A stand grips a plunger gauge by this tube, which also guides the lower end of the plunger. Take the flat on the gauge's case as datum: the tube enters a 7 mm hole there, through a 4.1 mm wall, and a rubber buffer on the plunger must land on its inner end 4.6 mm inside the flat. The plunger is 4.99 mm in diameter and slides 20.5 mm; at full travel its contact point comes up to 26.4 mm outside the flat. Clamps need 8 h6 to ISO 463 over at least 15 mm, starting 3.4 mm from the flat. Sideways pushes on the contact must not move the plunger more than about 0.025 mm in its guide. We need 8,000 a year, for dry workshops.

The outside is clamped again and again and the bore wears, so the tube is stainless steel 303, turned, with its shank and spigot ground.

The spigot is 7.03 mm, 0.03 mm tight in the hole, with a tapered lead-in, and is pressed home to the 8 mm shoulder. That press squeezes the tube, and the plunger has as little as 0.01 mm of play to lose. The bore is therefore opened to 5.2 mm behind the fit and bears only on the last 8 mm, at the outer end, where it also steadies the contact best. This land is honed to 5 H6, which gives 0.010 to 0.023 mm of play on a plunger ground to h5.

The tube ends 22.4 mm from the flat, 4 mm short of the contact point at full travel. Its last millimetre tapers to 7.3 mm to find the clamp. That leaves 18 mm parallel for the stand.

The model, in CadQuery:

```python
"""Stem."""

import cadquery as cq

STEM_PRESS = 0.03
CASE_BORE = 43
SEAT_D = 7
SPOT_Y = 25.6
STEM_D, BORE = 8, 5  # stem 8 h6 to ISO 463
BORE_RELIEF = 5.2
STEM_LAND = 8
STEM_Y = -48
LOWER_STOP_Y = -21


def steps(start, *lengths):
    """The outline of a stepped shaft from (diameter, where it ends)."""
    outline = []
    for d, end in lengths:
        outline += [(d, start), (d, end)]
        start = end
    return outline


def section(outline, bore=0):
    """The half section inside a turned outline, down to a through bore; bore None: the outline is closed."""
    inside = [] if bore is None else [(bore, outline[-1][1]), (bore, outline[0][1])]
    return cq.Workplane("XZ").polyline([(d / 2, z) for d, z in outline + inside]).close()


def spigot(stop_y, press):
    """From the end that stops the spindle, through the press fit, to the shoulder."""
    wall = SPOT_Y - CASE_BORE / 2
    return steps(abs(stop_y) - SPOT_Y, (SEAT_D - 0.3, -wall)) + steps(0.4 - wall, (SEAT_D + press, 0)) + [(STEM_D, 0)]


def guide_bore(outline, land):
    start, end = outline[0][1], outline[-1][1]
    return [(BORE_RELIEF, start), (BORE_RELIEF, end - land - 0.06), (BORE, end - land), (BORE, end)]


STEM_L = -STEM_Y - SPOT_Y
STEM = spigot(LOWER_STOP_Y, STEM_PRESS) + [(STEM_D, STEM_L - 1), (STEM_D - 0.7, STEM_L)]

stem = section(STEM + guide_bore(STEM, STEM_LAND)[::-1], None).revolve(360, (0, 0, 0), (0, 1, 0))

result = stem
```
